Each of a 454 g robot's two wheels is a foam ring, 57.15 mm across and 19.05 mm wide with an 11.6 mm bore, and needs a core that joins it to a gearmotor and passes on up to 0.12 N·m. From the end of the gearbox's 5 mm bush the shaft stands out 22 mm, 3 mm thick with a flat 1 mm off its axis; beside the bush, two screw heads 5.5 mm off the axis and 4.1 mm across rise 1.15 mm. The foam's outer face is closed by a 1.2 mm washer of 12.2 mm bore and a DIN 471 12 × 1 ring, which leave it 16 mm of width, and the wheel must survive landings; 800 cores a year.

Foam cannot be keyed, so it is driven by squeezing. A 21 mm flange and the washer press the 19.05 mm ring to 16 mm, about a sixth, and friction over both faces carries the torque. The 12 mm barrel is also slightly larger than the foam's bore and centres it.

The part is round throughout, so it is turned from 6061-T6, with barrel, groove and 3.02 mm bore in one chucking to keep them concentric. The groove is 11.5 mm across and 1.1 mm wide for the ring.

A 4.8 mm nose, 2.1 mm long, stops on the bush. It keeps the flange 0.95 mm off the screw heads even when the wheel is pushed inward.

An 8-32 set screw, 8 mm from the flange's back, bears on the shaft's flat. At 3/16 in long its middle ends 0.24 mm below the barrel's surface, but the round barrel drops 0.37 mm by the screw's edge, so a square rim stands 0.14 mm proud there and can cut the foam that covers it. The screw must be 1/8 in long instead: its rim then lies 1.45 mm under the surface, and nearly three turns of thread still hold.

The part in build123d (millimetres):

```python
"""Hub. z = 0 is the flange's back, and the nose points to -z. TAIL_X, TYRE_X and HUB_X count from the robot's middle; the gearbox's bush ends at TAIL_X."""

import math
from build123d import *

UNC_8 = (4.17, 0.794, 7.8, 2.2, 2.38)
TAP_DRILL_8 = 3.4
DRILL_POINT = 118
TAIL_X = 54
TYRE_W = 19.05
TYRE_X = 55.5
HUB_D, HUB_L, FLANGE_D, FLANGE_T = 12, 20.5, 21, 1.2
HUB_NOSE_D, HUB_NOSE, HUB_PLAY = 4.8, 2.1, 0.2  # the nose stops on the gearbox's bush, with the flange 0.95 clear of the screw heads
HUB_X = TAIL_X + HUB_PLAY + HUB_NOSE  # the flange's back
GROOVE_Z = TYRE_X + TYRE_W - HUB_X
HUB_BORE = 3.02
HUB_CHAMFER = 0.3
GROOVE_D = 11.5
GROOVE_W = 1.1
SET_SCREW_AT = 8
SET_THREAD_END = 1.2


def tan(angle):
    return math.tan(math.radians(angle))


def tapped(thread_d, thread_depth, drill_d, drill_depth):
    """A blind tapped hole, down from z = 0."""
    with BuildPart(mode=Mode.PRIVATE) as hole:
        with BuildSketch(Plane.XZ):
            Polygon((0, 0), (0, -drill_depth - drill_d / 2 / tan(DRILL_POINT / 2)), (drill_d / 2, -drill_depth), (drill_d / 2, -thread_depth), (thread_d / 2, -thread_depth), (thread_d / 2, 0), align=None)
        revolve(axis=Axis.Z)
    return hole.part


def hub_profile():
    """Radius and height, from the free end to the flange's back."""
    r, c = HUB_D / 2, HUB_CHAMFER
    return [(r - c, HUB_L), (r, HUB_L - c), (r, FLANGE_T), (FLANGE_D / 2 - c, FLANGE_T), (FLANGE_D / 2, FLANGE_T - c), (FLANGE_D / 2, 0)]


with BuildPart() as hub:
    with BuildSketch(Plane.XZ):
        Polygon((0, -HUB_NOSE), (HUB_NOSE_D / 2, -HUB_NOSE), (HUB_NOSE_D / 2, 0), *reversed(hub_profile()), (0, HUB_L), align=None)
        with Locations((GROOVE_D / 2, GROOVE_Z)):
            Rectangle(HUB_D, GROOVE_W, align=Align.MIN, mode=Mode.SUBTRACT)
    revolve(axis=Axis.Z)
    Hole(HUB_BORE / 2)
    chamfer(hub.edges().filter_by(GeomType.CIRCLE).filter_by(lambda edge: edge.radius < HUB_NOSE_D / 2 - HUB_CHAMFER), HUB_CHAMFER)
    with Locations(Location((0, HUB_D / 2, SET_SCREW_AT), (-90, 0, 0))):
        add(tapped(UNC_8[0], HUB_D / 2 - SET_THREAD_END, TAP_DRILL_8, HUB_D / 2), mode=Mode.SUBTRACT)

result = hub.part
```
